We need the rear jaw of a small sliding clamp on a robot gripper. It sits behind a plastic rail and is drawn against it by two M4 screws that come through from the front.

Take the rail's back face, on its centreline, as datum. The rail is 21.8 mm wide there, with two slots about 5 mm wide, centred 5 mm either side. The screws run down these slots and end 10.2 mm behind the datum. On one side a wall stands 14.5 mm from the centreline; a web starts 4.5 mm forward of the datum. Nothing may stand more than 15 mm behind it.

Each screw pulls 750 N for months on end. The operator has one key, at the front, and can't reach the back, so the jaw must neither turn nor drop off when the screws are eased, and must then slide freely. Room temperature up to 50 °C. Quantity: 4,000 a year.

With no hand behind the rail, the jaw has to hold its own nuts and keep itself square.

It is a PA6-GF30 moulding, 28 × 12 mm and 5 mm thick. Two lips, 2 mm high and 22.1 mm apart, straddle the rail with 0.3 mm of play. Each lip is about 3 mm thick, which still clears the wall at 14.5 mm.

The threads are flanged brass inserts, set hot from behind, so that the screws pull the flanges onto the plastic and not out of it. Two merged bosses, 11.5 mm across, rise to 8.5 mm behind the rail and give the 8 mm inserts their length. The screws then end 0.7 mm past the brass.

An 8 mm flange alone would press with 750 N / 24.7 mm² = 30 MPa. The knurl takes a share, but some settling must be expected, and the screws retightened.

The model, in build123d:

```python
"""Clamp block. Z = 0 is the face that bears on the back of the rail."""

import math
from build123d import *

DRAFT = 1
DEEP_DRAFT = 0.7
FRONT = 3  # the rail is RAIL_W wide this far behind its front face, and tapers from there to its back
EDGE_R = 0.5
LEAD_IN = 0.3
BASE_T = 12
RAIL_W = 22
SLOT_PITCH = 10
INSERT_HOLE_D = 5.7
BLOCK_L, BLOCK_W, BLOCK_T = 28, 12, 5
BLOCK_LIP = 2
BLOCK_PLAY = 0.3  # on the rail's width
BLOCK_R = 1
NUT_BOSS_D, NUT_BOSS_TOP = 11.5, 8.5
SCREW_SPOTS = [(-SLOT_PITCH / 2, 0), (SLOT_PITCH / 2, 0)]
UP = (Align.CENTER, Align.CENTER, Align.MIN)


def under(z):
    """A sketch plane that looks toward the robot."""
    return Plane((0, 0, z), x_dir=(1, 0, 0), z_dir=(0, 0, -1))


def lean(depth, draft=DRAFT):
    """What a wall of this depth gives way by its draft."""
    return depth * math.tan(math.radians(draft))


gap = RAIL_W - 2 * lean(BASE_T - FRONT, DEEP_DRAFT) + BLOCK_PLAY
boss = NUT_BOSS_TOP - BLOCK_T + EDGE_R
with BuildPart() as block:
    with BuildSketch(under(0)):
        RectangleRounded(BLOCK_L, BLOCK_W, BLOCK_R)
    extrude(amount=BLOCK_T, taper=DRAFT)
    fillet(block.edges().group_by(Axis.Z)[0], EDGE_R)
    # Two lips straddle the rail
    with BuildSketch():
        RectangleRounded(BLOCK_L, BLOCK_W, BLOCK_R)
    extrude(amount=BLOCK_LIP, taper=DRAFT)
    with BuildSketch(under(BLOCK_LIP)):
        Rectangle(gap + 2 * lean(BLOCK_LIP), 2 * BLOCK_W)
    extrude(amount=BLOCK_LIP, taper=DRAFT, mode=Mode.SUBTRACT)
    chamfer(block.edges().group_by(Axis.Z)[-1], LEAD_IN)
    # Two bosses, into which the nuts are set from behind
    with Locations(*[(x, y, -NUT_BOSS_TOP) for x, y in SCREW_SPOTS]):
        Cone(NUT_BOSS_D / 2 - lean(boss), NUT_BOSS_D / 2, boss, align=UP)
        Cone(INSERT_HOLE_D / 2, INSERT_HOLE_D / 2 - lean(NUT_BOSS_TOP, DEEP_DRAFT), NUT_BOSS_TOP, align=UP, mode=Mode.SUBTRACT)

result = block.part
```
